At the far end of a belt axis, a free-running wheel turns back a toothed belt 15 mm wide, whose teeth face the wheel and whose strands pull 35 N each at up to 600 mm/s. It runs on two 685 bearings (5 x 11 x 5 mm) at the two ends of a 5 mm pin that offers 19 mm between its shoulder and its end screw; the belt's pitch line must lie 9.55 mm from the pin's axis, the tooth tips are 1.55 mm inside that line and the belt's back 0.85 mm outside it. The wheel goes in through a 26 mm hole, works indoors in light dust, and 600 are needed a year.

The belt fixes the running diameter: 2 x (9.55 - 1.55) = 16 mm, so the tooth tips ride on a plain surface and both strands stay parallel. No teeth are needed, because the wheel transmits no torque.

I turn it from 6061. The running face is 16.4 mm wide, which leaves the belt 0.7 mm at each side. Flanges of 22 mm stand 0.6 mm above the belt's back and still pass the 26 mm hole.

Each end has a 10.99 mm seat for a light press on the bearing's outer ring, against a shoulder where the bore narrows to 9.5 mm. The bearings therefore sit as far apart as the 19 mm pin allows. The wall over the seats is 2.5 mm, ample for 70 N.

The part in build123d (millimetres):

```python
"""Idler."""

from build123d import *

CUT = Mode.SUBTRACT


def outline(points, plane=Plane.XY, holes=()):
    """A sketch through corners (x, y) or (x, y, radius), less such holes."""
    with BuildSketch(plane) as sketch:
        for corners, mode in [(points, Mode.ADD), *[(hole, CUT) for hole in holes]]:
            area = sum(a[0] * b[1] - b[0] * a[1] for a, b in zip(corners, corners[1:] + corners[:1]))
            Polygon(*[c[:2] for c in corners[::1 if area > 0 else -1]], align=None, mode=mode)
            for x, y, radius in [c for c in corners if len(c) == 3 and c[2]]:
                fillet(sketch.vertices().sort_by_distance((x, y, 0))[0], radius)
    return sketch.sketch


def turned(profile):
    """A piece of revolution from corners (radius, z)."""
    with BuildPart() as piece:
        revolve(outline(profile, Plane.XZ), Axis.Z)
    return piece.part


half = [(4.75, 4.5), (5.495, 4.5), (5.495, 9.2), (5.8, 9.5), (11, 9.5), (11, 8.2), (8, 8.2)]

result = turned(half + [(r, -z) for r, z in half[::-1]])
```
